Swung aside, a truck's tiller would hit the mast behind it. A pin that rides on a fixed cam lifts the tail of the tiller's arm and so leans it away. Heights are from the cam's surface on the pin's axis, with the tiller straight.

- Cam: a hardened plane sloping 10°. The pin turns about a vertical axis 29.5 mm away, so the slope meets it from changing sides.
- Guide: a 10 mm bore from 24 to 39 mm.
- Arm: a tube whose flat end is 45.2 mm up. Its nearest edge is 10.5 mm from the pin's axis.
- With the tiller straight, the pin must not hold the arm up.
- Force: 0.3 kN as a rule, 2 kN in a hard shove.
- Greased yearly; 200 a year.

A plain 10 mm pin would miss the arm by 5.5 mm, so it needs a head. At 26 mm across, the head reaches 2.5 mm under the tube's edge, and more as the arm leans. It is 5 mm thick and clears the guide by 1 mm. The pin ends 45.0 mm up, 0.2 short of the arm, so the straight tiller rests on its own stop.

The tip is the delicate end. A flat one would ride on its rim. I turn a shallow cone with the cam's own 10° slope: from whichever side the slope comes, the cone lies on it along a 4 mm line. A 2 kN shove then gives a contact stress of roughly 1,000 MPa, so the tip is hardened, and the pin is made of 42CrMo4. The shank is ground to 9.95 mm to slide in its guide.

The part in OpenSCAD (millimetres):

```openscad
// Cam pin. Greased, it rides on the cam, and its head stops the tail of the tiller's arm.

$fn = 96;

T2 = 2.28;
LEAD = 0.5;
PLAY = 0.05;
FRAME_TOP = 796;
DECK_TOP = FRAME_TOP + T2;
TILLER_Z = 885;
TILLER_TAIL = 30;
HOUSING_FLANGE = 10;
HOUSING_TOP = DECK_TOP + HOUSING_FLANGE;
CAM_LOW = 1.5;
CAM_SLOPE = 10;
CAM_PIN_D = 10;
CAM_Z = HOUSING_TOP + CAM_LOW;
CAM_RISE = tan(CAM_SLOPE);
CAM_PIN_HEAD = [26, 5];

r = (CAM_PIN_D - PLAY) / 2;
rim = CAM_PIN_HEAD[0] / 2;
head = TILLER_Z - TILLER_TAIL - 0.2 - CAM_Z;

rotate_extrude()
    polygon([
        [0, CAM_RISE],
        [1, CAM_RISE],
        [r, r * CAM_RISE],
        [r, head - CAM_PIN_HEAD[1]],
        [rim, head - CAM_PIN_HEAD[1]],
        [rim, head - LEAD],
        [rim - LEAD, head],
        [0, head]
    ]);
```
